This base carries a robot arm's shoulder drive on a pedestal; from the shoulder axis and the pedestal's top, it takes four M8 bolts 70 mm ahead and 80 behind, 75 to each side, and two 6 mm dowels 70 ahead, 55 to each side. The reducer seats 167 up with a Ø145 flange, Ø118 pilot and sixteen M6 on Ø133; its 80 mm square motor ends 146 below that seat and comes out downward, a pipe for 30 mm of cables stands 138 behind on four M4 (20.5 each way), and screwed plates cover floor, roof and rear, where sockets need a window 120 high and 86 wide, centred 95 up. It bears 556 N m of tilt in dust and splashes, and a stop hanging from the arm, Ø36 at radius 120 and down to 166, must strike its side at 136°; 800 a year.

A closed box with a drive inside suits a casting: A356, sand cast round one core and milled where things seat. The stop sets the width: 120 x sin 136° − 18 = 65 mm, so the box is 65 mm to each side. Walls are 6 mm, the rear wall 12 mm for its threads and the floor 16 mm.

The reducer sits on a deck 20 mm thick, enough for M6 threads 14 mm deep. Tilt loads the worst of the sixteen screws by 4 x 556/(16 x 0.133) = 1.0 kN, which is little. The floor opening is 88 mm wide, so the motor passes with 4 mm a side.

The mould parts along the middle, so the foot's top falls 1° to both sides, and each bolt gets a milled spot face. The floor and rear openings have shallow recesses for gaskets, inside the screws, so that the plates bear on metal. The plates' M4 holes are blind, so none leads water past a gasket. Under the pipe the way's edge is rounded to 5 mm, because cables slide over it.

The model, in CadQuery:

```python
"""Base."""

import math
import cadquery as cq


def circle_of(pcd, angles):
    return [(pcd / 2 * math.cos(math.radians(a)), pcd / 2 * math.sin(math.radians(a))) for a in angles]


def corners(dx, dy, x=0):
    return [(x + dx, dy), (x - dx, dy), (x - dx, -dy), (x + dx, -dy)]


def pair(x, dy):
    return [(x, dy), (x, -dy)]


def grown(size, by):
    long, wide, corner = size
    return long + 2 * by, wide + 2 * by, corner + by


PITCH = {4: 0.7, 6: 1}
CORE = {4: 3.3, 6: 5}
CLEAR = {8: 9}
LEAD_IN = 0.5
GASKET_GAP = 1.35
GASKET_BAND = 5
ZERO_NOTCH, ZERO_NOTCH_DEEP = (16, 6, 2.5), 2  # one on each side of a joint; a 6 mm gauge slides into both at zero
DRAFT = 1
SLOPE = math.tan(math.radians(DRAFT))
FOOT_FRONT, FOOT_REAR, FOOT_HALF, FOOT_HIGH, FOOT_CORNER = -80, 176, 85, 12, 8
FOOT_RELIEF = (5, 62, 6)  # deep, half width, high
FOOT_BOLTS = corners(75, 75, 5)  # holes 150 x 150 for M8
FOOT_DOWELS = pair(-70, 55)  # 6 H7
BOLT_RECESS = (20, 10.5)
BOLT_SEAT = (17, 9)
DOWEL = 6
DRUM_D, COLLAR_D, COLLAR_Z, BASE_TOP, BOX_HALF, BOX_BLEND = 147, 158, (162, 171), 182, 65, 20
BASE_WALL, BASE_REAR_WALL, BASE_FLOOR, BASE_DECK_Z, BOX_ROOF_Z = 6, 12, 16, 147, 168
BASE_TAP = 7.5  # the plates' M4 holes are blind, so that none leads past a gasket
SHOULDER_SEAT_Z, SHOULDER_WELL_D = 167, 146
# the shoulder motor comes out through the floor hatch
FLOOR_HATCH_X, FLOOR_HATCH, FLOOR_PLATE, FLOOR_RECESS = 52, (200, 88, 20), (226, 120, 30), 4.5
FLOOR_SCREWS = [*pair(-30, 53.5), *pair(52, 53.5), *pair(134, 53.5)]
REAR_HATCH_Z, REAR_HATCH = 95, (120, 86, 8)
REAR_SCREWS = [*pair(-62, 53), *pair(0, 53), *pair(62, 53)]
LID_ARC = COLLAR_D / 2 + 1
LID_SCREWS = [*pair(168, 50), *pair(77, 35)]
PIPE_X = 138
PIPE_SCREWS = corners(20.5, 20.5, PIPE_X)
PIPE_WAY = 34
PIPE_WAY_ROUND = 5
PIPE_TAP = 8.5
GEAR_PILOT = 118
GEAR_RING, GEAR_RING_SCREW, GEAR_RING_DEEP = circle_of(133, [22.5 * k for k in range(16)]), 6, 14
SHOULDER_ZERO_X = -76

REAR = cq.Plane((FOOT_REAR, 0, REAR_HATCH_Z), (0, 0, -1), (1, 0, 0))  # the base's rear face


def level(z):
    return cq.Plane((0, 0, z), (1, 0, 0), (0, 0, 1))


def underside(z):
    return cq.Plane((0, 0, z), (1, 0, 0), (0, 0, -1))


def rounded(size):
    """A rounded rectangle (long, wide, corner)."""
    long, wide, corner = size
    return cq.Sketch().rect(long, wide).vertices().fillet(corner)


def slab(size, z, high, x=0):
    """A rounded rectangle (long, wide, corner), from z."""
    return cq.Workplane("XY", origin=(x, 0, z)).placeSketch(rounded(size)).extrude(high)


def disc(d, z0, z1, x=0):
    return cq.Workplane("XY", origin=(x, 0, z0)).circle(d / 2).extrude(z1 - z0)


def drum_and_box(r, half, rear, blend, z0, z1):
    """A drum that runs into a box towards the rear, with blended corners between them."""
    x, y = math.sqrt((r + blend) ** 2 - (half + blend) ** 2), half + blend
    k = r / (r + blend)
    return (
        cq.Workplane("XY", origin=(0, 0, z0))
        .moveTo(rear, -half)
        .lineTo(x, -half)
        .tangentArcPoint((k * x, -k * y), relative=False)
        .threePointArc((-r, 0), (k * x, k * y))
        .tangentArcPoint((x, half), relative=False)
        .lineTo(rear, half)
        .close()
        .extrude(z1 - z0)
    )


def tapped(body, plane, points, m, deep):
    return body.copyWorkplane(cq.Workplane(plane)).pushPoints(points).cboreHole(CORE[m], m, deep, deep + 2 * PITCH[m])


def base_outside():
    """Foot, drum, collar and box. The mould parts in XZ, so the foot's top falls to both sides."""
    crown = FOOT_HIGH + FOOT_HALF * SLOPE
    foot = (
        cq.Workplane("YZ", origin=(FOOT_FRONT, 0, 0))
        .polyline([(-FOOT_HALF, 0), (FOOT_HALF, 0), (FOOT_HALF, FOOT_HIGH), (0, crown), (-FOOT_HALF, FOOT_HIGH)])
        .close()
        .extrude(FOOT_REAR - FOOT_FRONT)
    )
    collar = (
        cq.Workplane("XZ")
        .polyline([(0, COLLAR_Z[0]), (DRUM_D / 2, COLLAR_Z[0]), (COLLAR_D / 2, COLLAR_Z[1]), (COLLAR_D / 2, BASE_TOP), (0, BASE_TOP)])
        .close()
        .revolve(360, (0, 0, 0), (0, 1, 0))
    )
    body = foot.union(drum_and_box(DRUM_D / 2, BOX_HALF, FOOT_REAR, BOX_BLEND, 0, BASE_TOP)).union(collar)

    def at_foot_top(e):
        c = e.Center()
        return FOOT_HIGH < c.z < crown + 0.01 and 1 < abs(c.y) < FOOT_HALF - 1 and FOOT_FRONT < c.x < FOOT_REAR - 1

    body = body.edges().filter(at_foot_top).fillet(2)

    # bolt recesses, open to the sides and, at the front, to the front too
    r = BOLT_RECESS[0] / 2
    for x, y in FOOT_BOLTS[:2]:
        plane = cq.Plane((x, y, BOLT_RECESS[1]), (1, 0, 0), (0, SLOPE, 1))
        inner, outer = (-r, -r - 1) if x > 0 else (-2 * r, -2 * r)
        outline = [(inner, 0.5 - r), (r, 0.5 - r), (r + 1, 2 * r), (outer, 2 * r)]
        face = cq.Face.makeFromWires(cq.Wire.makePolygon([plane.toWorldCoords(p) for p in outline], close=True))
        face = face.fillet2D(r - 0.5, [v for v in face.Vertices() if v.Y < y and v.X > x - 1.5 * r])
        recess = cq.Solid.extrudeLinear(face, cq.Vector(0, 0, 5))
        body = body.cut(recess).cut(recess.mirror("XZ"))
    return body


def base_room():
    """The hollow that the core leaves, with its two hatches and the ways for the cables and the shoulder drive."""
    half, rear = BOX_HALF - BASE_WALL, FOOT_REAR - BASE_REAR_WALL
    room = (
        drum_and_box(DRUM_D / 2 - BASE_WALL, half, rear, 5, BASE_FLOOR, BASE_DECK_Z)
        .edges("|Z and >X")
        .fillet(5)
        .faces("|Z")
        .edges()
        .fillet(3)
    )

    # the box's upper room, behind the collar
    y = half - 5
    x = math.sqrt((LID_ARC + 5) ** 2 - y**2)
    k = LID_ARC / (LID_ARC + 5)
    upper = (
        cq.Workplane("XY", origin=(0, 0, BASE_DECK_Z - 10))
        .moveTo(rear, half)
        .lineTo(x, half)
        .tangentArcPoint((k * x, k * y), relative=False)
        .threePointArc((LID_ARC, 0), (k * x, -k * y))
        .tangentArcPoint((x, -half), relative=False)
        .lineTo(rear, -half)
        .close()
        .extrude(BOX_ROOF_Z - BASE_DECK_Z + 10)
        .edges("|Z and >X")
        .fillet(5)
        .faces(">Z")
        .edges()
        .fillet(3)
    )
    rear_way = cq.Workplane(REAR).workplane(offset=-20).placeSketch(rounded(REAR_HATCH)).extrude(25)
    return (
        room.union(upper)
        .union(slab(FLOOR_HATCH, -5, BASE_FLOOR + 10, FLOOR_HATCH_X))
        .union(disc(PIPE_WAY, BOX_ROOF_Z - 5, BASE_TOP + 5, PIPE_X))
        .edges(cq.selectors.NearestToPointSelector((PIPE_X, 0, BOX_ROOF_Z)))
        .fillet(PIPE_WAY_ROUND)
        .union(rear_way)
        .union(disc(GEAR_PILOT, BASE_DECK_Z - 5, BASE_TOP))
        .union(disc(SHOULDER_WELL_D, SHOULDER_SEAT_Z, BASE_TOP + 5))
    )


foot_plan = (
    cq.Workplane("XY")
    .box(FOOT_REAR - FOOT_FRONT, 2 * FOOT_HALF, BASE_TOP, centered=(False, True, False))
    .translate((FOOT_FRONT, 0, 0))
    .edges("|Z and <X")
    .fillet(FOOT_CORNER)
)
base = base_outside().intersect(foot_plan).cut(base_room())

# Under the foot's front edge, for a pry bar.
deep, half_width, high = FOOT_RELIEF
base = base.cut(slab((4 * deep, 2 * half_width, 7), 0, high, FOOT_FRONT - deep))

# A gasket's recess round a hatch, inside the screws: the plate seats on metal.
base = base.cut(slab(grown(FLOOR_PLATE, 1), 0, FLOOR_RECESS, FLOOR_HATCH_X))
base = base.cut(slab(grown(FLOOR_HATCH, GASKET_BAND), 0, FLOOR_RECESS + GASKET_GAP, FLOOR_HATCH_X))
base = base.cut(cq.Workplane(REAR).placeSketch(rounded(grown(REAR_HATCH, GASKET_BAND))).extrude(-GASKET_GAP))

# The shoulder gear's seat: a bore with its lead-in.
lead_in = cq.Solid.makeCone(GEAR_PILOT / 2, GEAR_PILOT / 2 + LEAD_IN, LEAD_IN, cq.Vector(0, 0, SHOULDER_SEAT_Z - LEAD_IN))
base = base.cut(lead_in)
base = tapped(base, level(SHOULDER_SEAT_Z), GEAR_RING, GEAR_RING_SCREW, GEAR_RING_DEEP)

base = (
    base.copyWorkplane(cq.Workplane(level(BASE_FLOOR)))
    .pushPoints(FOOT_BOLTS)
    .cboreHole(CLEAR[8], BOLT_SEAT[0], BASE_FLOOR - BOLT_SEAT[1], BASE_FLOOR)
)
base = base.copyWorkplane(cq.Workplane(underside(0))).pushPoints(FOOT_DOWELS).hole(DOWEL, BASE_FLOOR)

base = tapped(base, underside(FLOOR_RECESS), FLOOR_SCREWS, 4, BASE_TAP)
base = tapped(base, level(BASE_TOP), LID_SCREWS, 4, BASE_TAP)
base = tapped(base, REAR, REAR_SCREWS, 4, BASE_TAP)
base = tapped(base, level(BASE_TOP), PIPE_SCREWS, 4, PIPE_TAP)

base = base.cut(slab(ZERO_NOTCH, BASE_TOP - ZERO_NOTCH_DEEP, ZERO_NOTCH_DEEP, SHOULDER_ZERO_X))

result = base
```
